In a small fixture a steel bush is set on a locating pin and clamped. This part holds the pin in the air between two pillars. Take the pin's axis as the datum. The pillars stand 67 to each side; each has a flat shoulder 28 across, and above it a neck of 24.06 that goes on upward through the part. The pin has a shank of 12.045 and a wide collar that rests on the part's top. Pillars and pin must stay tight and square with no other fixing. A clamp presses on the bush with up to 1 kN, about 26 from the pin. Its moving arm needs the room beyond 30 mm from the pillars' line. The pin may sink 0.05 mm at most. 20 a year, with some oil mist about.

A flat plate with three holes is enough. All three neighbours are slightly oversize, so the holes are reamed to 24, 12 and 24 and hold them by press fit, with 0.06 and 0.045 mm of interference. Long seats keep them square, which speaks for a thick plate: 20 mm.

Taken as a beam over 134, it sees 1,000 x 134 / 4 = 33.5 N m. At the pin's hole (50 - 12) x 20² / 6 = 2,533 mm³ remain, so the stress is 13 MPa. It sinks about 0.02 mm. Aluminium 6061-T6 is therefore stiff enough, and easy to ream.

The plate is 50 wide, so its edge lies 25 from the pillars' line and leaves the clamp its room. At 186 long it has 14 mm of metal beyond each pillar hole. The outline is laser-cut with 8 mm corners. The three holes are drilled and reamed in one jig, which sets their spacing.

The part in build123d (millimetres):

```python
"""Bridge."""

from typing import NamedTuple
from build123d import *

PILLAR_PITCH = 134
BRIDGE = (186, 50, 20)
PILLAR_NECK = 24
NEST_D = 12
BOSS_REACH = 28  # how far the metal is cleared round a machined boss
PITCH = {3: 0.5, 4: 0.7, 5: 0.8, 6: 1, 8: 1.25, 10: 1.5, 16: 2, 12: 1, 34: 1.5, 60: 1}  # the last three are fine threads at bearings
CLEAR = {3: 3.4, 4: 4.5, 5: 5.5, 6: 6.6, 8: 9, 10: 11, 16: 17.5}
SUNK_HEAD = 2.24  # ISO 10642, in diameters
Z = Vector(0, 0, 1)


def grid(face, across, up, columns=2, rows=2):
    return [face * Pos((i - (columns - 1) / 2) * across, (j - (rows - 1) / 2) * up) for j in range(rows) for i in range(columns)]


class Cut(NamedTuple):
    """A machined feature. Its mouth is at place, whose z points out of the metal; metal may stand up to "over" above the mouth.
    Kinds: face, boss (cut from outside), pocket, seat (with a lead-in), lead (a lead-in alone), ream, pin (reamed, down to the drill's point), bore (deep and fine), drill,
    sink (flat-bottomed), countersink (d is its screw), tap (blind), thread (tapped through), chase (a thread in a hole that is there), slot (d wide and long along x, with round ends if corner is given)."""
    kind: str
    place: Location
    d: float
    depth: float
    over: float
    long: float = 0
    corner: float = 0


def cuts(kind, places, d, depth=0, over=0, **slot):
    return [Cut(kind, place, d, depth, over, **slot) for place in (places if isinstance(places, list) else [places])]


def slot_outline(long, wide, corner):
    with BuildSketch(mode=Mode.PRIVATE) as outline:
        (SlotOverall if corner else Rectangle)(long, wide)
    return outline.sketch


def cutter(cut):
    r, top = cut.d / 2, cut.over
    if cut.kind == "slot":
        return Solid.extrude(slot_outline(cut.long, cut.d, cut.corner).face().moved(Pos(0, 0, top)), -Z * (top + cut.depth)).moved(cut.place)
    if cut.kind == "boss":
        return Solid.revolve(half_section([(r, 0), (r + BOSS_REACH, 0), (r + BOSS_REACH, top), (r, top)], 0), 360, Axis.Z).moved(cut.place)
    wall = [(r, top), (r, -cut.depth), (0, -cut.depth)]
    if cut.kind == "seat":
        wall = [(r + 0.5, top), (r, -0.5), *wall[1:]]
    if cut.kind == "lead":
        wall = [(r + 0.5, top), (r, -0.5), (0, -0.5)]
    if cut.kind == "countersink":
        head, hole = SUNK_HEAD * r, CLEAR[cut.d] / 2
        wall = [(head, top), (hole, hole - head), (hole, -cut.depth), wall[2]]
    if cut.kind == "pin":
        wall = [*wall[:2], (0, -cut.depth - 0.6 * r)]
    if cut.kind == "tap":  # the tap drill goes three pitches deeper
        core, end = (cut.d - PITCH[cut.d]) / 2, cut.depth + 3 * PITCH[cut.d]
        wall = [*wall[:2], (core, -cut.depth), (core, -end), (0, -end - 0.36 * core)]
    outline = Wire.make_polygon([(x, 0, z) for x, z in [(0, top), *wall]])
    return Solid.revolve(Face(outline), 360, Axis.Z).moved(cut.place)


def machine(features):
    """Takes machined features out of the piece that is being built."""
    for kind in dict.fromkeys(cut.kind for cut in features):
        add([cutter(cut) for cut in features if cut.kind == kind], mode=Mode.SUBTRACT)


def broken(points, edge):
    """The (radius, z) corners of a turned piece, anticlockwise, with the outside ones chamfered."""
    corners = []
    for a, b, c in zip(points[-1:] + points, points, points[1:] + points[:1]):
        back, on = Vector(a) - Vector(b), Vector(c) - Vector(b)
        if edge and b[0] > 0 and on.normalized().cross(back.normalized()).Z > 0.99 and min(back.length, on.length) > 1.9 * edge:
            corners += [Vector(b) + back.normalized() * edge, Vector(b) + on.normalized() * edge]
        else:
            corners.append(Vector(b))
    return [(p.X, p.Y) for p in corners]


def half_section(points, edge=0.5):
    return Face(Wire.make_polygon([(r, 0, z) for r, z in broken(points, edge)]))


def break_edges(sheet, thickness, edge):
    """Chamfers the outline and the windows of the sheet that is being built, on both sides; without edge, it stays as the laser leaves it."""
    if edge:
        sides = sheet.faces().filter_by(lambda face: 2 * face.area > thickness * sum(e.length for e in face.edges()))
        borders = [e for face in sides for e in face.edges()]
        chamfer([e for e in borders if borders.count(e) == 1 and not e.is_closed], edge)


BRIDGE_CUTS = cuts("ream", grid(Location(), PILLAR_PITCH, 0, rows=1), PILLAR_NECK, BRIDGE[2]) + cuts("ream", Location(), NEST_D, BRIDGE[2])
size = BRIDGE
radius = 8
holes = BRIDGE_CUTS
windows = ()
edge = 0

with BuildPart() as plate:
    with BuildSketch():
        RectangleRounded(*size[:2], radius)
        for x, y, *window in windows:
            with Locations((x, y)):
                RectangleRounded(*window, mode=Mode.SUBTRACT)
    extrude(amount=-size[2])
    break_edges(plate, size[2], edge)
    machine(holes)

result = plate.part
```
